Two of these sit on an M6 cross bolt at the top of a pole, one on each side, and form the upper stop for a birdhouse that is hoisted from below.

Distances are from the pole's axis, along the bolt. Each starts against a flat steel cheek at 17.9 mm and is held there by the bolt's head or nut. The bolt is 60 mm long under its head, and the nut is 7 mm high. The house brings up a steel bracket whose 1.5 mm wall lies between 21.5 and 23 mm. Its round-bottomed notch has a radius of 5.2 mm and must settle on the bushing without jamming.

A hard pull on the rope presses the pair upward with 200 N. Rain reaches them. Quantity: 10,000 a year.

The notch calls for an outside diameter just under 10.4 mm, so I take 10 mm. A 1.8 mm wall leaves a 6.4 mm bore, free on the M6 bolt.

Length is settled by the bolt. After the cheeks and nut, 60 mm leaves about 8.6 mm for each bushing. At 8 mm it spans 17.9 to 25.9 mm, so the bracket's wall lands well inside both ends, and the bolt still comes through the nut.

Half of the 200 N falls on each, over 1.5 mm of wall: 100 / (10 x 1.5) = 6.7 MPa, which is little for brass. C360 brass needs no coating against rain and machines quickly. The part is faced, chamfered by 0.4 mm at one outer edge and parted off from tube, then tumbled.

CAD program (CadQuery, mm):

```python
"""Bushing. Z runs outward along the bolt; z = 0 is the end on the cheek, 17.9 mm from the pole's axis."""

import cadquery as cq

BUSH_D = 10
BUSH_WALL = 1.8
BUSH_L = 8
BUSH_CHAMFER = 0.4

result = (
    cq.Workplane("XY")
    .circle(BUSH_D / 2)
    .extrude(BUSH_L)
    .faces(">Z")
    .edges()
    .chamfer(BUSH_CHAMFER)
    .faces(">Z")
    .workplane()
    .hole(BUSH_D - 2 * BUSH_WALL)
)
```
